A machine operator's screen and push buttons sit in a recessed panel, so that passing sheets can't knock them. Design that recess.

Datum: the centre of the front frame's opening, seen from the front.

- The frame's opening is 550 × 570 mm (wide × high). Its rear face stands 28 mm in front of the cabinet's sheet, which has an opening of 560 × 580 mm on the same centre.
- The screen shows 435 × 245 mm, centred 59 mm above the datum. It is fixed from behind at four M4 points, 483 × 200 mm apart.
- Six 22 mm controls stand in a row 233 mm below the datum, 82 mm apart. The tallest rises 37 mm from the panel and must stay behind the frame.
- Dust settles here and is wiped out.
- 150 a year.

The recess is a shallow tray in 1.9 mm DC01, laser-cut flat with all its openings, then bent up on four sides. Inside it measures 550 × 570 mm, flush with the frame's opening, so there is no ledge for dust. Outside it is 553.8 × 573.8 mm and passes the cabinet's opening with 3 mm to spare on each side.

It is 50 mm deep. The tallest control rises 37 mm, which leaves 13 mm behind the frame. The floor then lies 22 mm behind the cabinet's face.

The floor has a 435 × 245 mm window, six 22.5 mm holes and four 4 mm holes for press-in studs, so no screw heads show beside the screen. At their foot the side walls stop short of the corners, since four crossing bends can't be folded otherwise. Stopped short all the way up, they would leave a slit 2.8 mm wide at each corner, through which dust is wiped into the cabinet and onto its switchgear, and which is too wide to weld cleanly in 1.9 mm sheet. So above the bends each wall runs on by 2 mm at both ends, until the inner edges all but touch. All four corners are TIG welded shut from outside, from rim to floor. The weld also fills the notch at the foot, up to the top of the bends, and is ground smooth inside before the recess is painted. The rim is welded to the frame.

The part in build123d (millimetres):

```python
"""Console well. x points right, y up from the workshop's floor, z from the panel's face toward the operator.

The centre of the frame's opening, on the frame's rear face, lies at (0, 1345, 50).
"""

from build123d import *

SKIN, STOUT = 1.9, 3.04  # 14 and 11 gauge sheet
PLATE_5 = 4.76
PLATE_6 = 6.35
BEND_R = {SKIN: 2, STOUT: 3.5, PLATE_5: 5, PLATE_6: 8}
CABINET_AT = (-1395, -1020)
CONSOLE_Z = 1345
CONSOLE_OUT = 30
WELL, WELL_Y = (550, 570), 20
SCREEN, SCREEN_Z, STUD_D = (435, 245), 1404, 4
BUTTON_PITCH, BUTTON_Z, BUTTON_HOLE = 82, 1112, 22.5  # IEC 60947 panel hole
BUTTON_X = [BUTTON_PITCH * (k - 2.5) for k in range(6)]


def frame(origin, x=(1, 0, 0), z=(0, 0, 1)):
    return Plane(origin, x_dir=x, z_dir=z).location


def grid(xs, ys, zs):
    xs, ys, zs = (v if isinstance(v, (list, tuple)) else [v] for v in (xs, ys, zs))
    return [(x, y, z) for x in xs for y in ys for z in zs]


def both(half, middle=0):
    return (middle - half, middle + half)


UP = (0, 0, 1)
DOWN = (0, 0, -1)
FRONT = (0, -1, 0)
CABINET = Pos(*CABINET_AT)
CAB_FRONT = CABINET * frame((0, 0, 0), z=FRONT)  # x to the right, y up, z out of the face
WELL_FACE = CAB_FRONT * Pos(0, 0, -WELL_Y)
SCREEN_STUDS = [WELL_FACE * frame(p, z=DOWN) for p in grid(both(SCREEN[0] / 2 + 24), both(100, SCREEN_Z), 0)]
CUT = Mode.SUBTRACT
ON_BASE = (Align.CENTER, Align.CENTER, Align.MIN)


def boss(d, z, at=(0, 0), mode=Mode.ADD):
    """A cylinder along z between two heights."""
    with Locations((*at, min(z))):
        Cylinder(d / 2, abs(z[1] - z[0]), align=ON_BASE, mode=mode)


def slab(size, z, r=0, at=(0, 0), mode=Mode.ADD):
    """A rectangle with round corners, between two heights."""
    with BuildSketch(Plane((*at, min(z))), mode=Mode.PRIVATE) as outline:
        RectangleRounded(*size, r) if r else Rectangle(*size)
    extrude(outline.sketch, abs(z[1] - z[0]), mode=mode)


def fold(points, t, along, limits, r=None):
    """Bent sheet that runs along an axis. The points trace one face across it; the metal lies to their left."""
    r = r or BEND_R[t]
    face = [Vector(p) for p in points]
    lefts = [Vector(UP).cross(b - a).normalized() for a, b in zip(face, face[1:])]
    pairs = list(zip([lefts[0], *lefts], [*lefts, lefts[-1]]))
    back = [p + (a + b) * (t / (1 + a.dot(b))) for p, (a, b) in zip(face, pairs)]
    plane = {"x": Plane.YZ.offset(limits[0]), "y": Plane.XZ.offset(-limits[1]), "z": Plane.XY.offset(limits[0])}[along]
    with BuildSketch(plane, mode=Mode.PRIVATE) as section:
        Polygon(*face, *back[::-1], align=None)
        for p, q, (a, b) in list(zip(face, back, pairs))[1:-1]:
            inner, outer = (q, p) if a.cross(b).Z > 0 else (p, q)
            fillet(section.vertices().sort_by_distance(inner)[0], r)
            fillet(section.vertices().sort_by_distance(outer)[0], r + t)
    extrude(section.sketch, limits[1] - limits[0], dir=plane.z_dir)


def between_bends(limits, t=SKIN):
    """The width left for a flange between two others."""
    return (limits[0] + t + BEND_R[t], limits[1] - t - BEND_R[t])


xs, ys, rim = both(WELL[0] / 2 + SKIN), both(WELL[1] / 2 + SKIN, CONSOLE_Z), WELL_Y + CONSOLE_OUT
corner = SKIN + BEND_R[SKIN]  # the bends end this far from the outer corners
with BuildPart() as piece:
    # Above the bends the walls run on until they meet; weld fills each corner outside and at its foot
    with Locations(*grid(both(xs[1] - corner / 2), both(ys[1] - CONSOLE_Z - corner / 2, CONSOLE_Z), -SKIN)):
        Box(corner, corner, rim + SKIN, align=ON_BASE)
    slab(WELL, (BEND_R[SKIN], rim), at=(0, CONSOLE_Z), mode=CUT)
    fold([(xs[0], rim), (xs[0], -SKIN), (xs[1], -SKIN), (xs[1], rim)], SKIN, "y", between_bends(ys))
    fold([(ys[0], rim), (ys[0], -SKIN), (ys[1], -SKIN), (ys[1], rim)], SKIN, "x", between_bends(xs))
    slab(SCREEN, (-SKIN, 0), 3, (0, SCREEN_Z), CUT)
    for x in BUTTON_X:
        boss(BUTTON_HOLE, (-SKIN, 0), (x, BUTTON_Z), CUT)
    with Locations(*[WELL_FACE.inverse() * stud for stud in SCREEN_STUDS]):
        Hole(STUD_D / 2, SKIN)

result = piece.part
```
